Background: a desktop engraver stands on two upright plates, one at each end of its rail. This is the rear one, and it also carries the electronics. Measure x from the rail's middle and z from the table.

Requirements:
- Rail, 40 wide and 20 high, centred at z = 62, with M5 threads at x = -10 and 10.
- Circuit board on M3 screws at x = -33 and 25, z = 8 and 36. Its stop button, 10 across, comes through at x = -10, z = 37.7.
- Belt 6 high and 1.4 thick arrives at x = -18.3, z = 62, and pulls forward with up to 33 N. It ends in a ferrule 3.4 x 10.
- A cable sleeve of 10 is tied upright at the left edge, at z = 50, with a 2.5 mm tie.
- The machine's centre of mass can lie 50 mm to one side.
- Under 3 N along the rail the plate may sway 0.05 mm.
- Nothing above z = 73.
- 4,000 a year, at low cost and without tooling.

Every feature is a hole or an edge in one plane, so the plate is laser-cut from cast acrylic sheet and needs no second operation.

Sway sets the thickness. The rail holds only 40 mm of the plate's width. Fanning out from there at 45°, the plate bends about like a strip 60 wide, free for 52 mm below the rail. At 5 mm, 3EI/h³ with E = 3,000 MPa is 40 N/mm, so 3 N would move it 0.075 mm, half as much again as the 0.05 mm allowed. The sheet is therefore 6 mm thick, which gives 69 N/mm and 0.043 mm. Inside their rounded corners, the feet bear out to 68, 18 mm beyond the worst centre of mass. A relief 3 high between two feet of 21 keeps the plate from rocking on an uneven table.

The top is at 72, flush with the rail. The belt's slit is 7 high and 3.6 wide with round ends: the belt passes, and the 10 mm ferrule bears on 1.5 mm above and below. The button gets a hole of 11. The tie passes a small slot at x = -60.5, just inside the sleeve, and loops round the edge. Two 5 mm holes stand near the feet.

The part in CadQuery (millimetres):

```python
"""Rear plate, drawn flat: y is the height from the table, and z = 0 is the outer face."""

import cadquery as cq

CELL = 20
SLOT_MOUTH, SLOT_THROAT = 8.2, 6.2
RAIL_Z = 62
END_W, END_H, END_T, END_CORNER = 142, 72, 6, 3
FOOT_W, FOOT_H, FOOT_CORNER = 21, 3, 1.4
FIXING_D, FIXING_X, FIXING_Z = 5, 61, 11
BELT_SLIT = (7, 3.6)
REAR_TIE_Z = 50
CLEAR_M3 = 3.4
CLEAR_M5 = 5.5
WHEEL_D = 24
WHEEL_OUT = WHEEL_D / 2 - (SLOT_MOUTH - SLOT_THROAT) / 2  # from the rail's side to the axle of a carriage wheel that runs along it
AXLE_X = CELL + WHEEL_OUT
TIE_SLOT = (3.6, 3.6)
SLEEVE_D = 10
TIE_T = 1
MAIN_X = -10
MAIN_SCREWS = [(x, z) for x in (-33, 25) for z in (8, 36)]
BUTTON_Z, BUTTON_HOLE = 37.7, 11  # the stop button stands out of the rear plate, under the rail
BELT_BACK = 0.38
BELT_LAND = 0.25
BELT_TOOTH = 0.75
BELT_T, TREAD_X = BELT_BACK + BELT_LAND + BELT_TOOTH, WHEEL_D / 2 - AXLE_X
BELT_X = TREAD_X + BELT_T / 2  # the belt's middle; its back lies level with the rims of those wheels
rear = True

plate = (
    cq.Workplane("XY", origin=(0, END_H / 2, 0))
    .rect(END_W, END_H)
    .extrude(END_T)
    .edges("|Z")
    .fillet(END_CORNER)
    .cut(cq.Workplane("XY").rect(END_W - 2 * FOOT_W, 2 * FOOT_H).extrude(END_T))
    .edges("|Z")
    .filter(lambda e: abs(abs(e.Center().x) - END_W / 2 + FOOT_W) < 0.1)
    .fillet(FOOT_CORNER)
)
plate = (
    plate.faces(">Z")
    .workplane(origin=(0, 0, 0))
    .pushPoints([(-FIXING_X, FIXING_Z), (FIXING_X, FIXING_Z)])
    .hole(FIXING_D)
    .pushPoints([(-CELL / 2, RAIL_Z), (CELL / 2, RAIL_Z)])
    .hole(CLEAR_M5)
)
if rear:
    tie_slot = (
        cq.Workplane("XY", origin=(SLEEVE_D + TIE_T / 2 - END_W / 2, REAR_TIE_Z, 0))
        .rect(*TIE_SLOT)
        .extrude(END_T)
        .edges("|Z")
        .fillet(0.5)
    )
    plate = (
        plate.faces(">Z")
        .workplane(origin=(0, 0, 0))
        .pushPoints(MAIN_SCREWS)
        .hole(CLEAR_M3 + 0.2)
        .pushPoints([(BELT_X, RAIL_Z)])
        .slot2D(*BELT_SLIT, 90)
        .cutThruAll()
        .pushPoints([(MAIN_X, BUTTON_Z)])
        .hole(BUTTON_HOLE)
        .cut(tie_slot)
    )

result = plate
```
